At each end of a self-driving vehicle a welded sheet-steel cover is bolted to the chassis floor; this part is the level piece inside the cover that rests on the floor and takes the screws. Distances are from the vehicle's middle, toward that end. The floor's edge is at 585 mm, and two M8 screws come up through it at 572, 130 mm either side of the centreline. The cover's inside is 627 mm wide and closes at 658.5 in an arc of radius 998.5. A safety scanner 60 mm wide hangs through the shelf, with its back at 595. At the rear end only, jack tubes of 36 mm diameter pass at 565, 289 mm off centre. It carries the cover and a 0.3 kg scanner, indoors. The run is 120 a year, for both ends.

This is a flat web that ties the curved cover to the floor. I make it from 1.5 mm DC01, so that it welds evenly to thin sheet, and laser-cut it, since the outline has to follow the arc.

It starts at 562 mm, which gives 23 mm of overlap on the floor. Two 10.5 mm holes take the collars of M8 weld nuts, so the cover can be screwed on from below with nobody reaching inside.

The scanner's notch is 84 mm wide, 12 mm clear on each side, and runs back to 594. Behind it 32 mm of sheet remains to join the two halves.

The corners are cut away from 265 mm outward and up to 586, which clears the jack tubes by 3 mm or more. The front end doesn't need these cuts, but with them one blank serves both ends.

The model, in build123d:

```python
"""Upper shelf, drawn as at the front: the origin is the vehicle's middle, the end lies toward -y, and the floor is at z = 0. At the rear it is turned half round."""

import math
from build123d import *

def tan(angle):
    return math.tan(math.radians(angle))


def both_sides(points):
    return [(side * x, y) for x, y in points for side in (1, -1)]


HALF, NOSE = 315, 660  # half width and half length
BOW, BOW_ANGLE, CORNER = 1000, 17, 20  # radius and half angle of the curved ends
SKIN = 1.5
NOTCH_W = 84
LOW_SCANNER_Y = 625
SHELF_END = 562
SHELF_SCREWS = both_sides([(130, -572)])
JACK_X = 289
JACK_YS = (-420, 565)
JACK_HEAD = 44
JACK_NOTCH = JACK_HEAD / 2 + 2
SCANNER = 60
CUT = Mode.SUBTRACT


def outline(corners):
    """A face through corners (x, y) or (x, y, radius)."""
    with BuildSketch(mode=Mode.PRIVATE) as sketch:
        Polygon(*[c[:2] for c in corners], align=None)
        for c in corners:
            if len(c) > 2:
                fillet(sketch.vertices().sort_by_distance((c[0], c[1], 0))[0], c[2])
    face = sketch.face()
    return face if face.normal_at().Z > 0 else -face


def brick(x, y, z, r=0):
    """A block between limits, with its upright edges rounded."""
    with BuildPart(mode=Mode.PRIVATE) as part:
        with Locations((sum(x) / 2, sum(y) / 2, sum(z) / 2)):
            Box(*(abs(b - a) for a, b in (x, y, z)))
        if r:
            fillet(part.edges().filter_by(Axis.Z), r)
    return part.part


def bow(inset=0, less=0):
    """The three rounded corners that give the front end its plan, from left to right."""
    apex = -NOSE + BOW - (BOW - inset) / math.cos(math.radians(BOW_ANGLE))
    x, y = HALF - inset, apex + (HALF - inset) * tan(BOW_ANGLE)
    return [(-x, y, CORNER - inset - less), (0, apex, BOW - inset - less), (x, y, CORNER - inset - less)]


def end_plate(end, inset=SKIN):
    return outline([(inset - HALF, end), *bow(inset), (HALF - inset, end)])


def sheet_with_holes(face, t, holes):
    """A flat blank; holes are pairs of a diameter and its places (x, y)."""
    with BuildPart(mode=Mode.PRIVATE) as blank:
        with BuildSketch():
            add(face)
            for d, places in holes:
                with Locations(*[tuple(p[:2]) for p in places]):
                    Circle(d / 2, mode=CUT)
        extrude(amount=t)
    return blank.part


with BuildPart() as shelf:
    add(sheet_with_holes(end_plate(-SHELF_END), SKIN, [(10.5, SHELF_SCREWS)]))
    add(brick((-NOTCH_W / 2, NOTCH_W / 2), (-NOSE - 10, SCANNER / 2 - LOW_SCANNER_Y + 1), (0, SKIN), 3), mode=CUT)
    with BuildSketch():
        with Locations(*both_sides([(HALF, -JACK_YS[1])])):  # round the rear jacks
            RectangleRounded(2 * (HALF - JACK_X + JACK_NOTCH), JACK_HEAD - 2, 3)
    extrude(amount=SKIN, mode=CUT)

result = shelf.part
```
